- Closes the switchgear cabinet that rides on a stone saw's bridge.
- Datum: the cabinet's floor, on the middle of its opening; y runs toward the hinges.
- Opening: 740 wide and 625 high, its middle 387.5 up. A foam seal, 20 wide, goes round it.
- Two lift-off hinges, rated 30 kg a pair, have their pins at y = 400, 110 and 665 up. Their welding flats reach 7 toward the door.
- Two M6 screws hold it shut at y = −412, at the same heights, outside the seal.
- A separate frame of ribs, about 3 kg, is welded inside to keep the door flat.
- It needs an M8 earth stud at y = 300, 330 up.
- Spray and slurry. 60 a year.

The ribs keep the door flat, so the leaf can be a plain sheet without folded edges. It is 3 mm S235, cut by laser in one pass with its holes.

The seal's outside measures 780 × 665. A height of 680 covers it with 7.5 above and below. On the hinge side the edge stops at y = 393, exactly where the hinges' flats reach, so they weld straight to it. On the other side it runs on to −425, which leaves 13 of sheet beyond the screws' centres. They stay outside the seal, so their holes let no water in.

The sheet weighs 818 × 680 × 3 mm × 7.85 g/cm³ = 13 kg. With the ribs that is 16 kg, about half of what the hinges carry.

The corners are rounded to 6 so that they don't catch a sleeve. A 9 mm hole takes the earth stud, an M8 bolt with its head outside. Unlike the screws' holes, this one lies inside the seal, and it leaves 0.5 open all round the bolt, so spray would creep in under a dry head to the switchgear. I therefore have the head bedded in sealant all round when the bolt is fitted; the nut inside makes the earth contact, on bare metal that is kept clear of sealant.

The part in CadQuery (millimetres):

```python
"""Cabinet door."""

import cadquery as cq

CABINET_H = 725
FRAME_T = 6
DOOR_Y = (-425, 393)
DOOR_H = 680
DOOR_T = 3
DOOR_SCREW_Y = -412
DOOR_HOLD = 555
DOOR_MIDDLE = (CABINET_H + 50) / 2
DOOR_EARTH = (300, 330)  # inside the seal, so the stud's head is bedded in sealant
CLEAR = {6: 6.6, 8: 9}

DOOR_HOLD_Z = (DOOR_MIDDLE - DOOR_HOLD / 2, DOOR_MIDDLE + DOOR_HOLD / 2)
DOOR_SCREWS = [(DOOR_SCREW_Y, z) for z in DOOR_HOLD_Z]

door = (
    cq.Workplane("YZ")
    .moveTo(sum(DOOR_Y) / 2, DOOR_MIDDLE)
    .rect(DOOR_Y[1] - DOOR_Y[0], DOOR_H)
    .extrude(DOOR_T)
    .edges("|X")
    .fillet(FRAME_T)
    .pushPoints(DOOR_SCREWS)
    .circle(CLEAR[6] / 2)
    .cutBlind(DOOR_T)
    .pushPoints([DOOR_EARTH])
    .circle(CLEAR[8] / 2)
    .cutBlind(DOOR_T)
)

result = door
```
